- Joins a robot arm's foot to four columns inside a sheet-metal pedestal.
- Datum: pedestal centre, column tops at z 0, mm.
- Columns: 30 square, M8 threads in their ends, at (-83, ±62) and (80, ±62).
- Foot: flange 149 across and 10 thick; four 8.5 holes on a 132 circle at 45°; two 8 dowel holes at (0, ±66).
- The arm's cable comes down the middle, with a plug 28 across.
- Pedestal jacket: 196 x 212 inside, corners 16. It slides down over the plate 1.5 off centre in x, and needs 1.5 of play.
- A cover lies flat on the plate and over the foot's flange, held by M6 screws at (±63, ±58). It is hollow above the foot, for screw heads.
- The arm's brakes slip at 190 Nm, tilting or twisting.
- 50 a year.

Foot, dowels and columns must agree in one piece, so I mill the plate from 6061 with the seat and all holes in one set-up.

Thickness follows from two needs. The foot sinks in by 10, which brings its flange level with the top, so the cover lies flat. Below it 12 remain, which is 1.5 diameters of thread for M8. That makes 22.

Tilting at 190 Nm pulls each of two foot screws, 93 from the other pair, with 190 / 0.093 / 2 = 1.0 kN. Twisting puts 190 / 0.132 = 1.4 kN on each dowel if friction gives nothing.

The outline is 190 x 209 with corners of 16. With the jacket 1.5 off centre, that leaves 1.5 at the tight side and at both ends. Column screws sit in pockets 9 deep, below the cover. The middle hole is 50, so the plug passes easily.

CAD program (OpenSCAD, mm):

```openscad
// Mount plate. The column tops, z 0 in the brief, are at z 876 here.
// The welded jacket slides down over it and the columns with 1.5 of play all round, and is then drawn against the two columns at x -83.

$fn = 96;
eps = 0.01;

FOOT_D = 149;
FOOT_BOLT_R = 66;
FOOT_DOWEL = 8;
PEDESTAL = [200, 216];
PEDESTAL_R = 18;
PEDESTAL_T = 2;
PEDESTAL_TOP = 898;
MOUNT_T = 22;
FOOT_SINK = 10;
COLUMN_X = [-83, 80];
COLUMN_Y = 62;
JACKET_PLAY = 1.5;
DARK_SCREW_AT = [63, 58];
CLEAR_8 = 9;

function around(r, count, start = 0) =
    [for (k = [0 : count - 1]) let (a = start + 360 * k / count) r * [cos(a), sin(a)]];

function corners(x, y) = [[x, y], [-x, y], [-x, -y], [x, -y]];

FOOT_BOLTS = around(FOOT_BOLT_R, 4, 45);
FOOT_DOWELS = around(FOOT_BOLT_R, 2, 90);
COLUMN_SPOTS = [for (x = COLUMN_X, side = [1, -1]) [x, side * COLUMN_Y]];  // the jacket is screwed against the two at x -83

// A slab with rounded upright edges, standing on z 0.
module slab(w, h, r, t) {
    linear_extrude(t)
        offset(r)
            square([w - 2 * r, h - 2 * r], center = true);
}

// Holes sunk from the top of the plate, right through unless a depth is given.
module bore(d, at = [[0, 0]], depth = MOUNT_T + eps) {
    for (p = at)
        translate([p[0], p[1], PEDESTAL_TOP - depth])
            cylinder(d = d, h = depth + eps);
}

difference() {
    translate([0, 0, PEDESTAL_TOP - MOUNT_T])
        slab(PEDESTAL[0] - 2 * PEDESTAL_T - 4 * JACKET_PLAY,
             PEDESTAL[1] - 2 * PEDESTAL_T - 2 * JACKET_PLAY,
             PEDESTAL_R - PEDESTAL_T, MOUNT_T);
    bore(FOOT_D + 1, depth = FOOT_SINK, $fn = 240);
    bore(50);
    bore(8, FOOT_BOLTS);
    bore(FOOT_DOWEL - 0.02, FOOT_DOWELS);
    bore(CLEAR_8, COLUMN_SPOTS);
    bore(14, COLUMN_SPOTS, depth = 9);
    bore(6, corners(DARK_SCREW_AT[0], DARK_SCREW_AT[1]));
}
```
